Job: the black inner half of a robot's arm pod, which carries the white outer cover. 200 a year, the same piece left and right.

Measure outward from the pod's inner face and up from the shoulder axis. The pod is 110 mm deep and reaches from about 60 above to 190 below. A 47 mm flange comes through the inner face on the axis and holds a flat aluminium plate, whose near side lies 8 mm out. The plate takes M3 screws 22 mm to each side, at 24 above and 110 below.

The cover's lower edge curves from 3 out, 6 below, to 66 out, 52 below, and then runs straight down. The black piece shows beneath it. M3 screws join the two at 18 out, 52.5 above, and at 56 out, 183 below. A fixed ring stands 2 mm inboard of the inner face.

Visitors pull the pod's end with 100 N.

The shape is a tray with bosses and shelves, and 200 a year from one cavity justify a simple mould. Black ABS needs no paint. Its walls, bosses and shelves have 1 degree of draft, so the mould parts in one direction; only three cross holes are drilled afterwards. One of them, the 6 mm drain, goes through the end wall, 58 mm out and 20 mm to one side, and the draft lets the wall's inside fall outward to it. In a side wall, 153 below the axis, its lower edge would lie 30 mm above the inside of the end, and it could not empty a hanging arm.

The inner wall is 2.5 mm thick and the sides 3 mm. The sides follow the cover's edge and reach 66 mm out below it. A 49 mm hole clears the flange.

Four bosses end 8 mm out, where the plate lies on them, and take brass M3 inserts. A pull of 100 N straight out at the end, 147 mm from the middle of the four, loads the worst one with about 80 N. Forward or back, and taken 50 mm out, the same pull puts 76 N across the worst boss and 48 N along it, together about 90 N.

For the cover's screws, a solid shelf reaches out at the top with an insert. At the end, where the screw's head is sunk from below, two thin ribs back the shelf on the cover. The inner face stays flat, as the ring is only 2 mm away.

The model, in CadQuery:

```python
"""Arm core."""

import math
import cadquery as cq

ARM_END = -190
ARM_DEPTH = 110
ARM_WALL = 3
ARM_ROUND = 60
ARM_CREST = [(-8, 63), (30, 56), (67, 42), (96, 24), (108, 4), (111, -25), (109, -100), (102, -200)]
ARM_CREASE = [(-8, 20), (22, 16), (48, 10), (70, -2), (80, -18), (83, -40), (83, -106), (82, -200)]
ARM_INSET = [(3, -6), (25, -9), (50, -18), (62, -31), (66, -52)]
ARM_DRAIN = (58, 20)  # x, y in the end wall, the lowest when the arm hangs
ARM_PLATE_X = 8
ARM_PLATE_SCREWS = [(sy * 22, z) for z in (24, -110) for sy in (1, -1)]
COVER_TOP_SCREW, COVER_END_SCREW = (18, 52.5, 4.3), (56, -183, 6.6)  # x, the level at which the two pieces meet, the way to the head
INSET_W, INSET_END = 105.2, ARM_END + 1.2  # the black tray at its root
CLEAR = {3: 3.4}
MOULD_DRAFT = 1
LEAN = math.tan(math.radians(MOULD_DRAFT))


def rib(origin, way, w, h, length):
    """A moulded rib or shelf, w by h at its tip at origin, that grows along x the way given."""
    return (
        cq.Workplane(cq.Plane(origin, (0, 1, 0), (way, 0, 0)))
        .rect(w, h)
        .workplane(offset=length)
        .rect(w + 2 * length * LEAN, h + 2 * length * LEAN)
        .loft()
    )


def arm_skin():
    """The arm pod: flat in front and behind, rounded over the top and the outer side."""
    crest, crease = (
        cq.Edge.makeSpline([cq.Vector(x, 0, z) for x, z in rows], parameters=[0, 35, 70, 100, 122, 150, 222, 320])
        for rows in (ARM_CREST, ARM_CREASE)
    )
    sweep, wires = math.asin(ARM_DEPTH / 2 / ARM_ROUND), []
    for k in range(-4, 5):
        full = (math.cos(sweep * k / 4) - math.cos(sweep)) / (1 - math.cos(sweep))
        y = ARM_DEPTH / 2 * math.sin(sweep * k / 4) / math.sin(sweep)
        points = []
        for i in range(21):
            low, high = crease.positionAt(i / 20), crest.positionAt(i / 20)
            points.append(low + (high - low) * full)
        points.append(cq.Vector(-20, 0, points[-1].z))
        *points, corner = [p + cq.Vector(0, y * (1 - p.x * LEAN / (ARM_DEPTH / 2)), 0) for p in points]
        wires.append(
            cq.Wire.assembleEdges(
                [
                    cq.Edge.makeSpline(points, parameters=list(range(21))),
                    cq.Edge.makeLine(points[-1], corner),
                    cq.Edge.makeLine(corner, points[0]),
                ]
            )
        )
    return cq.Workplane(obj=cq.Solid.makeLoft(wires))


def core_room():
    """What belongs to the black core: the inner wall and the inset faces."""
    return (
        cq.Workplane("XZ")
        .spline(ARM_INSET, tangents=[(1, -0.1), (0, -1)])
        .lineTo(ARM_INSET[-1][0], ARM_END - 50)
        .lineTo(-50, ARM_END - 50)
        .lineTo(-50, 110)
        .lineTo(ARM_INSET[0][0], 110)
        .close()
        .extrude(100, both=True)
    )


def tray(inset):
    """The core's outside, or its inside: it opens outward by the mould's draft."""
    floor = max(inset - 0.5, 0)
    return rib((floor, 0, INSET_END + 150), 1, INSET_W - 2 * inset, 300 - 2 * inset, 90)


def shelf(screw, tip, y=0, size=(12, 3.9)):
    """A rib along x below the level of a cover screw; its tip stands tip beyond the screw, and it grows back into the inner wall."""
    x, z, _ = screw
    return rib((x + tip, y, z - (size[1] / 2 + tip * LEAN)), -1, *size, x + 5)


core = tray(0).cut(tray(ARM_WALL)).intersect(core_room())

# the top follows the arm's skin
top = cq.Workplane("XY").box(11, 120, 120, centered=False).translate((-1, -60, 0))
core = core.cut(top.cut(arm_skin()))

# bosses for the plate's screws
boss_length = ARM_PLATE_X - 1
for y, z in ARM_PLATE_SCREWS:
    boss = cq.Solid.makeCone(
        7.6 / 2, 7.6 / 2 + boss_length * LEAN, boss_length, cq.Vector(ARM_PLATE_X, y, z), cq.Vector(-1, 0, 0)
    )
    core = core.union(cq.Workplane(obj=boss))

# shelves for the cover's screws
core = core.union(shelf(COVER_TOP_SCREW, 6))
for s in (1, -1):
    core = core.union(shelf(COVER_END_SCREW, 6, s * 4.5, (1.2, 4.6)))

# the opening in the inner wall and the plate's screw holes
core = core.cut(cq.Workplane("YZ", origin=(-2, 0, 0)).circle(49 / 2).extrude(10))
core = core.cut(
    cq.Workplane("YZ", origin=(ARM_PLATE_X - 5.5, 0, 0)).pushPoints(ARM_PLATE_SCREWS).circle(4 / 2).extrude(6.5)
)

# the drain and the hole for the cover's top screw
core = core.cut(cq.Workplane("XY", origin=(*ARM_DRAIN, ARM_END)).circle(6 / 2).extrude(10))
core = core.cut(
    cq.Workplane("XY", origin=(COVER_TOP_SCREW[0], 0, COVER_TOP_SCREW[1] - 6.1)).circle(4 / 2).extrude(7)
)

# the hole for an ISO 10642 M3 in the end wall
end_x, head_z = COVER_END_SCREW[0], COVER_END_SCREW[1] - COVER_END_SCREW[2]
core = core.cut(cq.Workplane("XY", origin=(end_x, 0, head_z)).circle(CLEAR[3] / 2).extrude(5))
head = cq.Solid.makeCone(1.5, 6.5, 5, cq.Vector(end_x, 0, head_z + 1.86), cq.Vector(0, 0, -1))
core = core.cut(cq.Workplane(obj=head))

result = core
```
